Second shaft of a toy's gear train: it takes the drive from an acetal worm and passes it on, slower, to an acetal gear.

Distances along the axle are from the plane of the worm's axis.
- Axle: steel, 2 mm, fixed; the gear runs loose on it.
- Worm: single thread, module 0.5, 20° pressure angle, 5 mm pitch diameter; 8.6 mm between axes; 24 turns to one.
- Next gear: 37 teeth, module 0.5, profile shift -0.4, from 2.5 to 5.0 mm; axis 11.45 mm away; ratio 9 to 37.
- Thrust bosses, 4.4 mm across, at -1.45 and +5.8 mm.
- Runs at 217 rpm with about 5 mN m.
- A drop of oil at assembly, by a child who slides the gear on with its worm side first.
- 100,000 pieces a year.

Both neighbours are acetal, so this gear is PA6; unlike plastics wear less on each other. Wheel and pinion are moulded in one piece, with all teeth in the same half of the tool so that they stay concentric.

The wheel has 24 teeth and is 2.5 mm wide, centred on the worm. The 9-tooth pinion runs on to 5.6 mm, so it covers the next gear's full face and leaves 0.2 mm of end play at each boss.

Nine teeth of standard form would be undercut and thin at the root. A profile shift of +0.4 raises the root diameter to 3.65 mm and leaves 0.78 mm around the bore, against 0.58 mm without it.

The bore is 2.1 mm for a free fit, chamfered on the wheel's side, where it meets the axle first.

The part in FreeCAD (millimetres):

```python
"""Small gear."""

import math
import FreeCAD as App
import Part
from FreeCAD import Vector

LEAD_IN = 0.3
MODULE, PRESSURE, BACKLASH, SHIFT = 0.5, 20, 0.1, 0.4
SMALL_TEETH = 24
PINION_TEETH = 9
TRAIN_RISE = 10
TRAIN_PLAY = 0.1
SMALL_WHEEL_S, SMALL_PINION_S = (-1.25, 1.25), (1.25, 5.6)
AXLE_D = 2
GEAR_BORE = AXLE_D + TRAIN_PLAY


def pull(face, start, end):
    """Feature: extrudes a face between two levels."""
    return face.translated(Vector(0, 0, start)).extrude(Vector(0, 0, end - start))


def lead_in(d, level, inward):
    """Feature: a chamfer at the mouth of a bore that runs from a level, up (1) or down (-1)."""
    r, depth = d / 2 + LEAD_IN, 1.4 * LEAD_IN
    return Part.makeCone(r, r - depth, depth, Vector(0, 0, level), Vector(0, 0, inward))


def gear_outline(teeth, shift=0, thinning=BACKLASH / 2):
    """Face: involute teeth, the first on +x."""
    pitch_r, alpha = MODULE * teeth / 2, math.radians(PRESSURE)
    base_r, root_r = pitch_r * math.cos(alpha), pitch_r - MODULE * (1.25 - shift)
    tip_r = pitch_r + MODULE * (1 + min(shift, shift / 2))
    thick = MODULE * (math.pi / 2 + 2 * shift * math.tan(alpha)) - thinning

    def half_angle(r):
        roll = math.acos(min(base_r / r, 1))
        return thick / (2 * pitch_r) + math.tan(alpha) - alpha - math.tan(roll) + roll

    def at(r, angle):
        return Vector(r * math.cos(angle), r * math.sin(angle), 0)

    start = max(base_r, root_r)
    radii = (start, (start + tip_r) / 2, tip_r)
    foot, tip = half_angle(start), half_angle(tip_r)
    curves = []
    for k in range(teeth):
        a, step = 2 * math.pi * k / teeth, 2 * math.pi / teeth
        if root_r < start:
            curves.append(Part.LineSegment(at(root_r, a - foot), at(start, a - foot)))
        curves.append(Part.Arc(*[at(r, a - half_angle(r)) for r in radii]))
        curves.append(Part.Arc(*[at(tip_r, a + t * tip) for t in (-1, 0, 1)]))
        curves.append(Part.Arc(*[at(r, a + half_angle(r)) for r in reversed(radii)]))
        if root_r < start:
            curves.append(Part.LineSegment(at(start, a + foot), at(root_r, a + foot)))
        curves.append(Part.Arc(at(root_r, a + foot), at(root_r, a + step / 2), at(root_r, a + step - foot)))
    return Part.Face(Part.Wire([c.toShape() for c in curves]))


wheel = pull(gear_outline(SMALL_TEETH), *SMALL_WHEEL_S)
pinion_outline = gear_outline(PINION_TEETH, SHIFT).rotated(Vector(0, 0, 0), Vector(0, 0, 1), TRAIN_RISE)
pinion = pull(pinion_outline, *SMALL_PINION_S)
gear = wheel.fuse(pinion).removeSplitter()

bore = Part.makeCylinder(GEAR_BORE / 2, SMALL_PINION_S[1] - SMALL_WHEEL_S[0], Vector(0, 0, SMALL_WHEEL_S[0]))
gear = gear.cut(bore)
gear = gear.cut(lead_in(GEAR_BORE, SMALL_WHEEL_S[0], 1))

result = gear
Part.show(result)
```
